- Where it sits: between the floor of a drone's tank and the sliding seat of its outlet gate, round the outlet.
- Datum: the outlet's axis, heights down from the floor's underside.
- The floor is 80 mm square, with a 54 mm hole. Its edges are rounded, which leaves about 67 by 70 mm flat.
- The seat has a 53.5 mm spigot that enters the hole, and a 76 mm flange whose top lies 4 mm down. With the gate open, the flange sinks to 4.4 mm.
- It must seal against 0.45 m of liquid, twice that at 2 g, and press the seat onto the gate with at least 25 N. Keep it under 50 N, because it brakes the gate.
- Pesticide, fertiliser dust, water.
- 150 a year.

One ring can be both seal and spring if it is soft enough. I take closed-cell EPDM foam: it doesn't soak up liquid and stands water-based chemicals.

The ring is 6 mm thick and squeezed to 4, a third of its height. When the seat sinks by 0.4 mm it is still squeezed by a quarter, so the seal holds while the gate is open.

The bore is 53.5 mm, to sit on the spigot. The outside sets the force. At 64 mm the ring has 969 mm², and foam that pushes back with about 36 kPa gives 35 N, inside the range. Out to the flange's full 76 mm it would press with over 80 N. The contact pressure is also four times the liquid's 9 kPa at 2 g. The ring is laser cut from sheet, which needs no die.

CAD program (build123d, mm):

```python
"""Seat gasket, drawn unsqueezed; z runs up from its underside, which lies on the seat's flange."""

from build123d import *

OUTLET_D = 54
GATE_D = 64
SEAT_GASKET = (GATE_D, OUTLET_D - 0.5, 6)  # squeezed to 4, it seals the seat and presses it onto the gate with 35 N
UP = (Align.CENTER, Align.CENTER, Align.MIN)


def rods(places, way, d, length, mode=Mode.ADD):
    with Locations(*[Plane(place, z_dir=way) for place in places]):
        Cylinder(d / 2, length, align=UP, mode=mode)


def holes(places, way, d, depth):
    rods(places, way, d, depth, Mode.SUBTRACT)


Z = Vector(0, 0, 1)


def make_ring(outside, bore, length):
    with BuildPart() as ring:
        Cylinder(outside / 2, length, align=UP)
        holes([(0, 0, 0)], Z, bore, length)
    return ring.part


result = make_ring(*SEAT_GASKET)
```
